- Job: hold one end of a guide shaft on a side wall. Two such shafts carry the microscope bridge of a mask aligner.
- Datum: the shaft's axis and its end face.
- Shaft: 20 mm, ground, horizontal. It must be held without play and kept from moving endways.
- Wall: flat, 30 mm beside the axis, 20 mm thick; it can be drilled and reached from outside.
- Buffer spring, on the front ends only: 27 mm outside. It needs a flat seat 12 mm in from the shaft's end.
- Room: at the rear ends, the parked ball bush comes within 30 mm of the shaft's end.
- Loads: half of a bridge of about 9 kg, 44 N downward; and up to 93 N along the shaft from the spring.
- One design must serve left, right, front and rear.
- 200 a year, in a clean room.

Each shaft end needs a round seat and an end stop, and the front ones also a face for the spring. One block milled from 6061 plate and anodised gives all three.

The 20 mm bore is blind. It takes 12 mm of shaft, so the block's face is also the spring's seat, and 8 mm of floor stops the shaft endways. An M4 set screw from the side away from the wall presses the shaft against the bore and takes up the play.

Two M6 screws through the wall hold the block, 12 mm above and below the axis. The spring's 93 N acts 30 mm from the wall: 93 x 30 = 2,790 N mm. The foot is 20 mm long with the screws at its middle, so they share 2,790 / 10 = 279 N, which is little for M6.

The block is the same above and below the axis. Turned over, it therefore fits all four places.

The model, in FreeCAD:

```python
"""Shaft block. Z is the shaft's axis, which lies level in the machine; z = 0 is the shaft's end face, and +X points to the wall."""

import FreeCAD as App
import Part
from FreeCAD import Vector

UP = Vector(0, 0, 1)
LEFT = Vector(-1, 0, 0)
RIGHT = Vector(1, 0, 0)
ORIGIN = Vector(0, 0, 0)
PITCH = {3: 0.5, 4: 0.7, 5: 0.8, 6: 1, 8: 1.25, 12: 1.75}

SET_SCREW = 10
WALL_X = (210, 230)
SHAFT_D = 20
SHAFT_X = 180
SHAFT_SEAT = 12
SHAFT_BLOCK_X = (-18, WALL_X[0] - SHAFT_X)
SHAFT_BLOCK_Y = (-20, 20)
SHAFT_BLOCK_Z = (-8, SHAFT_SEAT)
SHAFT_BLOCK_SCREW_D = 6
SHAFT_BLOCK_SCREW_LENGTH = 30
SHAFT_BLOCK_SCREWS = [Vector(SHAFT_BLOCK_X[1], y, sum(SHAFT_BLOCK_Z) / 2) for y in (-12, 12)]
SHAFT_SET_SCREW = Vector(-SHAFT_D / 2, 0, SHAFT_SEAT / 2)


def block(x, y, z, radius):
    """A box, with its edges along Z rounded."""
    box = Part.makeBox(x[1] - x[0], y[1] - y[0], z[1] - z[0], Vector(x[0], y[0], z[0]))
    return box.makeFillet(radius, [e for e in box.Edges if e.BoundBox.ZLength > 1])


def rod(d, ends, point=ORIGIN, way=UP):
    """A cylinder from one end to the other, measured from the point that way."""
    return Part.makeCylinder(d / 2, ends[1] - ends[0], point + way * ends[0], way)


def tap(shape, d, length, grip, points, way):
    """Tapped holes for these screws: the thread runs two pitches past the tip and the drill two further."""
    pitch = PITCH[d]
    depth = length - grip + 2 * pitch
    for point in points:
        shape = shape.cut(rod(d, (-depth, 0), point, way))
        shape = shape.cut(rod(d - pitch, (-depth - 2 * pitch, -depth), point, way))
    return shape


part = block(SHAFT_BLOCK_X, SHAFT_BLOCK_Y, SHAFT_BLOCK_Z, 2)
part = part.cut(rod(SHAFT_D, (0, SHAFT_SEAT)))
part = part.cut(rod(4, (-1, SET_SCREW), SHAFT_SET_SCREW, LEFT))
part = tap(part, SHAFT_BLOCK_SCREW_D, SHAFT_BLOCK_SCREW_LENGTH, WALL_X[1] - WALL_X[0], SHAFT_BLOCK_SCREWS, RIGHT)

result = part
Part.show(result)
```
